On a sewer crawler, a housing with sprung rollers presses a push cable onto feed wheels in the hull below. A piece is needed between hull and housing. The housing is 138 mm long and 84 mm wide. Datum: the housing's middle, x toward the tail.

- The rollers turn on pins of 4 x 35 mm, across the cable at x −9, 14, 37, 60 and 83. The pins sink as the cable wears, and with no cable in they must drop 4 mm below the housing's underside, onto the hull, guided along x.
- Rollers are 22 mm across and 14 mm wide.
- M3 housing screws pass at x ±18.75 and ±56.25, y ±37.5.
- Tyres stand at y ±41.5 from x −60 to 0.
- A slip ring fills y −13.5 to 26 up to x −42.
- A second housing starts at x 72. A recess under it, 50 mm wide and 4.2 mm high, reaches to x 90.
- Wet with sewage; 60 needed yearly.

The pins' 4 mm of travel sets the thickness, so this is a flat blank of 4 mm 304 sheet, laser-cut in one go. A milled plate would cost more and do nothing better.

Each pin gets a notch 4.2 mm wide and 37.6 mm long, which guides it along the cable and lets it drop through. A 15 mm slot lets the rollers reach the cable. A tongue 46 mm wide runs on to x 89, inside the second housing's recess, and carries the fifth notch.

The front is cut away round the slip ring. Between that opening and the cable slot an 18 mm strap joins the two halves, so the deck still lifts out as one piece.

Beside the tyres the edge is set back to y 40.5. A closed screw hole there would leave only 1.3 mm of metal, so those four holes are open slots.

CAD program (CadQuery, mm):

```python
"""Deck."""

import cadquery as cq

CLEAR = {2: 2.4, 2.5: 2.9, 3: 3.4, 4: 4.5, 5: 5.5}
CHANNEL_Y = 7.5
FEED_FIRST = 21
FEED_PITCH = 23
STATIONS = [FEED_FIRST + k * FEED_PITCH for k in range(5)]      # the five pins; on this scale the housing's middle is at CAP_X
PINCH_PIN = 4
PINCH_PIN_L = 35
PIN_SLOT = PINCH_PIN + 0.2
PIN_SLOT_Y = PINCH_PIN_L / 2 + 1.3
DECK_T = 4
HOUSING_L = 138
HOUSING_Y = 42
CAP_X = 30
TONGUE_Y = 23
HOUSING_SCREWS = [((k - 1.5) * 37.5, y) for k in range(4) for y in (-37.5, 37.5)]
SCALLOP_X = -30.5
SCALLOP_Y = 40.5
SLEEVE_REAR = -12


def window(u0, u1, v0, v1, r):
    """A rounded rectangle between its edges, as thick as the deck."""
    return (
        cq.Workplane("XY")
        .center((u0 + u1) / 2, (v0 + v1) / 2)
        .rect(u1 - u0, v1 - v0)
        .extrude(DECK_T)
        .edges("|Z")
        .fillet(r)
    )


def deck_blank():
    """Lies under the housing, set back at the tyres; the pressure rollers' pins slide down through its notches. x from the housing's middle."""
    half, y, tongue, tyre = HOUSING_L / 2, HOUSING_Y, STATIONS[4] + 6 - CAP_X, SCALLOP_X + 35
    edge = [(-half, SCALLOP_Y), (tyre, SCALLOP_Y), (tyre + 3, y), (half, y), (half, TONGUE_Y), (tongue, TONGUE_Y)]
    blank = (
        cq.Workplane("XY")
        .polyline(edge + [(px, -py) for px, py in edge[::-1]])
        .close()
        .extrude(DECK_T)
        .edges("|Z")
        .filter(lambda e: abs(e.Center().x) > half - 1)
        .fillet(2)
    )
    blank = blank.cut(window(STATIONS[0] - 13 - CAP_X, 110, -CHANNEL_Y, CHANNEL_Y, 2))
    blank = blank.cut(window(-80, SLEEVE_REAR + 2 - CAP_X, -18, 27, 2))
    for x in STATIONS:
        blank = blank.cut(window(x - CAP_X - PIN_SLOT / 2, x - CAP_X + PIN_SLOT / 2, -PIN_SLOT_Y, PIN_SLOT_Y, 1))

    slots = (
        cq.Workplane("XY")
        .pushPoints([(px, 1.1 * py) for px, py in HOUSING_SCREWS if px < tyre])
        .slot2D(0.2 * 37.5 + CLEAR[3], CLEAR[3], 90)
        .extrude(DECK_T)
    )
    holes = (
        cq.Workplane("XY")
        .pushPoints([(px, py) for px, py in HOUSING_SCREWS if px >= tyre])
        .circle(CLEAR[3] / 2)
        .extrude(DECK_T)
    )
    return blank.cut(slots).cut(holes)


result = deck_blank()
```
